- What it does: ends a hollow vertical ram at the top, and holds its removable cover.
- Datum: the ram's axis.
- Ram: 300 x 500 mm outside, 5 mm walls.
- Cover: 15 mm thick, with six 13.5 mm holes at x = ±120, y = -220, 0 and 220.
- Under the cover, at y = -40, hangs the nut of a lifting eye: 36 mm across flats and 21.5 mm deep.
- Load: at the bottom of its travel the ram hangs from the cover, which rests on buffers. Ram and payload weigh 10.5 kN, and the lift drive may add 17.6 kN, so 28 kN pull on the screws.
- Number: 20 a year.

The whole ram can hang from this piece, so it needs full threads and a short path from the screws to the ram's walls.

It is a flat frame of S235, 300 x 500 x 15 mm, welded on the walls' ends. The window in it is 170 x 370 mm, with 20 mm corners, and leaves a rim 65 mm wide. The eye's nut hangs freely in it.

Six M12 threads lie 27.5 mm inside the middle of the long walls. Each screw takes 28 / 6 = 4.7 kN. If the long sides carry it all, each is bent by 14 kN x 27.5 mm = 385 N m. Over 500 mm of 15 mm plate that gives 20 MPa.

The 15 mm also makes 1.25 diameters of thread. The frame is laser-cut; its holes are drilled and tapped in a jig after welding, to match the cover.

The model, in build123d:

```python
"""Ram head."""

from functools import cache
from build123d import *

RAM_X = 300
RAM_Y = 500
HEAD_T = 15
COVER_SCREWS = [(s * 120, y) for s in (-1, 1) for y in (-220, 0, 220)]


def drilled(d, at):
    """Holes through the whole piece, along z."""
    with Locations(*at):
        Hole(d / 2)


@cache
def make_ram_head():
    with BuildPart() as piece:
        with BuildSketch():
            Rectangle(RAM_X, RAM_Y)
            RectangleRounded(RAM_X - 130, RAM_Y - 130, 20, mode=Mode.SUBTRACT)
        extrude(amount=HEAD_T)
        drilled(12, COVER_SCREWS)
    return piece.part


result = make_ram_head()
```
